- Presses the root of a glass-epoxy leaf spring onto its seat on a walking robot's lower leg.
- Datum: an axis on the leg, with x along the leaf. The leaf is 48 mm wide and 10 thick; its root lies on the seat from x = 24 to 70.
- Four M5 × 25 button screws, at x = 33 and 61 and 16 mm each side of the middle, go through clamp and leaf into blind threads 11 mm deep.
- A landing bends the leaf toward the seat side. This pries its root off the seat with 142 N m about x = 70.
- The laminate must not be crushed under the screw heads.
- Visible from behind; indoor use.
- 20 a year.

Prying loads the two screws at x = 33 most: 142,000 × 37 / (2 × (37² + 9²)) = 1.8 kN each. Bare button heads would put that on 47 mm² of laminate, or 38 MPa across its layers. A plate spreads it.

I make the plate 46 × 48 mm, the size of the root, so it presses wherever the seat supports the leaf.

At 5 mm thickness the 25 mm screws have 10 mm left for the thread, nearly all of its 11 and without touching bottom.

It is a flat piece, so laser-cut 6061-T6 does, tumbled to take off the edges and anodised black because it shows. The holes are 5.5 mm. A 28 × 12 mm window between the screw rows leaves over 7 mm of metal between itself and each hole.

The model, in CadQuery:

```python
"""Heel spring clamp."""

import cadquery as cq

CLEAR = {2.5: 2.9, 3: 3.4, 4: 4.5, 5: 5.5, 6: 6.6, 8: 9}
SPRING_W = 48
CLAMP_T = 5
HEEL_SPRING = (24, 178)
HEEL_ROOT = 46
HEEL_ROOT_HOLES = [(x, z) for x in (33, 61) for z in (-16, 16)]
CLAMP_WINDOW = (28, 12)

middle, (long, wide) = HEEL_SPRING[0] + HEEL_ROOT / 2, CLAMP_WINDOW

clamp = (
    cq.Workplane("XY")
    .center(middle, 0)
    .rect(HEEL_ROOT, SPRING_W)
    .extrude(CLAMP_T)
    .edges("|Z")
    .fillet(2)
)
window = (
    cq.Workplane("XY")
    .center(middle, 0)
    .rect(long, wide)
    .extrude(CLAMP_T)
    .edges("|Z")
    .fillet(4)
)
holes = (
    cq.Workplane("XY")
    .pushPoints(HEEL_ROOT_HOLES)
    .circle(CLEAR[5] / 2)
    .extrude(CLAMP_T)
)

result = clamp.cut(window).cut(holes)
```
